The top of this hand pump carries its lever and must turn to any side before being locked. Measure from the barrel's axis and the top of its rim. The rim is 150 mm across, undercut at 14 degrees from 1.5 to 16 mm down, with a ledge at 21 mm. The lever's lug is 19 mm wide and turns 68 mm out and 75 mm up, on a 3/8 inch bolt 63.5 mm long with 38 mm of plain shank and a lock nut; the pull there reaches about 800 N. A 9.5 mm rod passes down the middle, rocking up to 13 mm towards the pivot and 8 mm away. The lever needs two stops: one for its 28 mm wide nose, 10 mm above the rim over the rod, taking about 700 N, and one for its shank, 113 mm out and 3 mm up, taking about 540 N. Users prime the pump from above; 4,000 a year.

Skirt, pivot post and both stops are one grey iron casting, so the loads between lever and stops stay inside one piece.

The skirt is bored to 150.5 mm, an easy turning fit on the rim, and 20 mm deep, which keeps it 1 mm off the ledge. One 3/8 inch set screw goes in 10.5 mm below the rim's top, where the undercut makes it pull the cap down. A boss lengthens its thread.

The fork's gap is 21 mm at the pivot, 1 mm clear on each side of the lug. Its cheeks are 13 mm thick. The near one is drilled plain and the far one tapped. The lock nut is tightened against the tapped one, so the bolt stands still and the lug turns on its shank.

The middle is dished, which leads priming water to a 42 × 14 mm slot for the rod. Pads on both sides of the slot stop the nose. A horn above the set screw stops the shank.

The model, in CadQuery:

```python
"""Cap, up from its skirt's lower edge: the rim's top is at z = 20, and the pivot lies towards +X.

BODY_Z, CAP_Z and PIVOT_Z count from the pump's foot; LEDGE_Z, DOVETAIL_Z and RIM_Z from the underside of the barrel's casting.
"""

from math import radians, tan
import cadquery as cq

IN = 25.4
DRAFT, STOCK = 2, 2  # of the sand castings: degrees, and mm on a machined face
SLOPE = tan(radians(DRAFT))
BOLT, BOLT_PITCH, BOLT_THREAD_L = 3 / 8 * IN, IN / 16, IN
PIVOT_BOLT_L = 2.5 * IN
PIN_HOLE = 9.7
PIVOT_PLAIN = PIVOT_BOLT_L - BOLT_THREAD_L + BOLT_PITCH
BASE_H = 138
SEAM = 2  # gap between the pump's base and the barrel's casting
BODY_Z = BASE_H + SEAM
LEDGE_Z = 224
RIM_R = 75
RIM_Z = 245
DOVETAIL, DOVETAIL_Z, RIM_LAND = 14, LEDGE_Z + 5, 1.5  # on this undercut the set screw draws the cap down
RIM_ROOT_R = RIM_R - (RIM_Z - RIM_LAND - DOVETAIL_Z) * tan(radians(DOVETAIL))
CAP_Z = BODY_Z + LEDGE_Z + 1
CAP_H, SKIRT_R, BEAD_R, BEAD_Z = 32, 83, 88, 23
SKIRT_IN_R, SKIRT_H, SKIRT_CHAMFER, LAND_R = RIM_R + 0.25, BODY_Z + RIM_Z - CAP_Z, 2.5, 65
DISH_R, DISH_FLAT_R, DISH_Z, DISH_T = 62, 28, 16, 5
SLOT_L, SLOT_W, SLOT_X, COLLAR = 42, 14, 2, 6
STOP_X, STOP_L, STOP_W, STOP_Z = 12, 16, 32, 30  # pads beside the slot, on which the nose lands
PIVOT_X, PIVOT_Z = 68, 460
FORK_R, FORK_HALF, FORK_GAP, FORK_SLOPE, CROTCH_Z = 15, 23.5, 21, 0.02, 55
FORK_TOP = PIVOT_Z - CAP_Z + FORK_R + 2.5
PAD_X, PAD_HALF, SET_SCREW_Z = 96, 11, 9.5
HORN_X, HORN_HALF, HORN_UP, HORN_DOWN = 112.7, 7, 6, 2  # the handle's down stop, which keeps it off the set screw


def outline(plane, *corners):
    """A closed wire on a plane through corners (u, v) or (u, v, radius)."""
    wire = cq.Wire.makePolygon([cq.Vector(c[0], c[1], 0) for c in corners], close=True)
    for u, v, radius in (c for c in corners if len(c) > 2):
        point = cq.Vector(u, v, 0)
        corner = min(wire.Vertices(), key=lambda vertex: (vertex.Center() - point).Length)
        wire = wire.fillet2D(radius, [corner])
    sketch = cq.Workplane(plane)
    return sketch.add(wire.moved(sketch.plane.location)).toPending()


def turned(*corners):
    """A solid of revolution about Z through corners (r, z) or (r, z, radius)."""
    return outline("XZ", *corners).revolve(360, (0, 0, 0), (0, 1, 0))


def prism(plane, half, *corners):
    """Corners on a plane, extruded to both sides of it."""
    return outline(plane, *corners).extrude(half, both=True)


def edges_within(low, high):
    """Selects the edges that lie wholly in a box."""
    return cq.selectors.BoxSelector(low, high, boundingbox=True)


def fork():
    """The upright that carries the pivot."""
    pin = PIVOT_Z - CAP_Z
    top, foot = FORK_TOP, BEAD_Z + 1
    x0, x1 = (FORK_R + (pin - z) * FORK_SLOPE for z in (foot, top))
    y0, y1 = (FORK_HALF + (pin - z) * FORK_SLOPE for z in (foot, top + 1))
    g0, g1 = (FORK_GAP / 2 - (pin - z) * FORK_SLOPE for z in (CROTCH_Z, top + 1))
    post = prism("XZ", 30, (-x0, foot), (x0, foot), (x1, top, FORK_R - 1), (-x1, top, FORK_R - 1)).intersect(
        prism("YZ", 30, (-y0, foot), (y0, foot), (y1, top + 1), (g1, top + 1), (g0, CROTCH_Z, 9),
              (-g0, CROTCH_Z, 9), (-g1, top + 1), (-y1, top + 1)))
    for cheek in ("<Y", ">Y"):
        post = post.faces(cheek).edges("not <Z").fillet(3.5)
    return post.translate((PIVOT_X, 0, 0))


def set_screw_pad():
    """A boss on the skirt, run up to the bead."""
    x, w = SKIRT_R - 5, PAD_HALF - BEAD_Z * SLOPE
    return prism(
        "YZ", PAD_X, (-w, 0.5, 9.5), (w, 0.5, 9.5), (PAD_HALF, BEAD_Z), (PAD_HALF - 0.5, BEAD_Z + 4, 3.5),
        (0.5 - PAD_HALF, BEAD_Z + 4, 3.5), (-PAD_HALF, BEAD_Z)
    ).intersect(
        prism("XZ", 20, (x, 0), (PAD_X - 0.5, 0), (PAD_X, BEAD_Z), (PAD_X - 6, BEAD_Z + 5), (x, BEAD_Z + 5)))


def horn():
    """It stands out over the set screw, for the handle to land on."""
    root = BEAD_R - 4
    plan = cq.Workplane("XY", origin=((root + HORN_X) / 2, 0, BEAD_Z)).placeSketch(
        cq.Sketch().rect(HORN_X - root, 2 * HORN_HALF).vertices().fillet(3))
    return (
        plan.extrude(HORN_UP, taper=DRAFT)
        .union(plan.extrude(-HORN_DOWN, taper=15))
        .faces(">Z").edges().fillet(2)
    )


def rod_slot(height, wall=0):
    """The slot for the rod or, with a wall round it, the collar under the dish."""
    return (
        cq.Workplane("XY", origin=(SLOT_X, 0, DISH_Z - DISH_T - COLLAR))
        .slot2D(SLOT_L + 2 * wall, SLOT_W + 2 * wall)
        .extrude(height, taper=-DRAFT)
    )


def cap_casting():
    r, z = SKIRT_IN_R - STOCK, SKIRT_H - STOCK
    cap = turned((0, DISH_Z), (DISH_FLAT_R, DISH_Z, 20), (DISH_R, CAP_H, 12), (BEAD_R - 0.5, CAP_H, 7), (BEAD_R, BEAD_Z),
                 (BEAD_R - 0.5, BEAD_Z - 4, 5), (SKIRT_R + 1, BEAD_Z - 10, 8), (SKIRT_R, 0, 1.5), (r + 0.8, 0), (r, z, 2),
                 (LAND_R, z), (LAND_R - 2, BEAD_Z - 0.3, 3), (DISH_R - 8, BEAD_Z - 0.3, 6),
                 (DISH_FLAT_R + 1, DISH_Z - DISH_T, 25), (0, DISH_Z - DISH_T)).rotate((0, 0, 0), (0, 0, 1), 180)

    # the fork, blended into the bead and the dish
    cap = cap.union(fork())
    cap = cap.edges(edges_within((PIVOT_X - 20, -30, BEAD_Z + 1), (PIVOT_X + 20, 30, CAP_H + 1))).fillet(4)

    # the set screw's pad, with the horn over it
    cap = cap.union(set_screw_pad()).union(horn())
    cap = cap.edges(cq.selectors.NearestToPointSelector((PAD_X, 0, BEAD_Z - HORN_DOWN))).fillet(2)

    # the stop on the dish
    stop = (
        cq.Workplane("XY", origin=(STOP_X, 0, DISH_Z - 1))
        .placeSketch(cq.Sketch().rect(STOP_L, STOP_W).vertices().fillet(3))
        .extrude(STOP_Z - DISH_Z + 1, taper=DRAFT)
    )
    x, y = STOP_L / 2 + 1, STOP_W / 2 + 1
    cap = cap.union(stop)
    cap = cap.edges(edges_within((STOP_X - x, -y, DISH_Z - 0.5), (STOP_X + x, y, DISH_Z + 0.5))).fillet(3)

    # the collar under the dish, and the slot through it
    x, y = SLOT_L / 2 + COLLAR + 2, SLOT_W / 2 + COLLAR + 2
    under = DISH_Z - DISH_T
    cap = cap.union(rod_slot(COLLAR + 3, COLLAR))
    cap = cap.edges(edges_within((SLOT_X - x, -y, under - 0.5), (SLOT_X + x, y, under + 1.5))).fillet(3)
    return cap.cut(rod_slot(CAP_H))


pivot = cq.Workplane("XZ", origin=(PIVOT_X, -FORK_HALF, PIVOT_Z - CAP_Z))
set_screw = cq.Workplane("YZ", origin=(PAD_X, 0, SET_SCREW_Z))

cap = (
    cap_casting()
    .cut(turned((LAND_R - 6, 0), (SKIRT_IN_R + SKIRT_CHAMFER / 2, 0), (SKIRT_IN_R, SKIRT_CHAMFER), (SKIRT_IN_R, SKIRT_H),
                (LAND_R - 6, SKIRT_H)))
    .cut(pivot.workplane(offset=1).circle(PIN_HOLE / 2).extrude(-(PIVOT_PLAIN + 1)))
    .cut(pivot.circle(BOLT / 2).extrude(-PIVOT_BOLT_L))
    .cut(set_screw.circle(BOLT / 2).extrude(-(PAD_X - RIM_ROOT_R)))
)

result = cap
```
